The steel bracket of a robot's screwdriver has two upright side walls. Each needs stiffening against sideways bending near the mounting plate.

- Wall: mild steel, 10 mm thick; the flat to be stiffened is 77 mm long and 116 mm high
- Joints to other plates run along the edges of this flat: keep 5 mm clear all round
- Target: at least three times the bare wall's sideways stiffness over the covered area
- Outside the wall, a hex key needs its way to screws that start 29 mm out
- The bracket carries a 4.4 kg unit and up to 185 N of thrust
- 2,000 a year, painted with the bracket

Sideways stiffness grows with the cube of thickness, so a flat plate on the wall's outside is the simplest help. With 6 mm added and welded round its rim, the wall acts as up to 16 mm: (16 / 10)³ = 4.1 times as stiff.

The plate is 56 × 96 mm. Centred on the flat, it leaves 10 mm or more on every side. That holds the 5 mm to be kept clear and the plate's own weld, as a fillet of 3 mm throat lies 4.2 mm wide. A plate of 62 × 102 mm would stiffen the wall it covers no better and leave only 7 mm, so its weld would run 2.2 mm too far. Rounded corners of 4 mm let that weld run on without a sharp turn.

It stands only 6 mm out, so the hex key passes freely. Laser-cut S235 matches the wall and welds without preheating. There are no holes and no left or right hand.

The model, in FreeCAD:

```python
"""Tool doubler."""

import FreeCAD as App
import Part
from FreeCAD import Vector

DOUBLER = (56, 96, 6)  # its rim weld, too, stays clear of the edge joints

length, width, thickness = DOUBLER
radius = 4

box = Part.makeBox(length, width, thickness, Vector(-length / 2, -width / 2, 0))
corners = [e for e in box.Edges if e.BoundBox.ZLength > thickness / 2]
result = box.makeFillet(radius, corners)
Part.show(result)
```
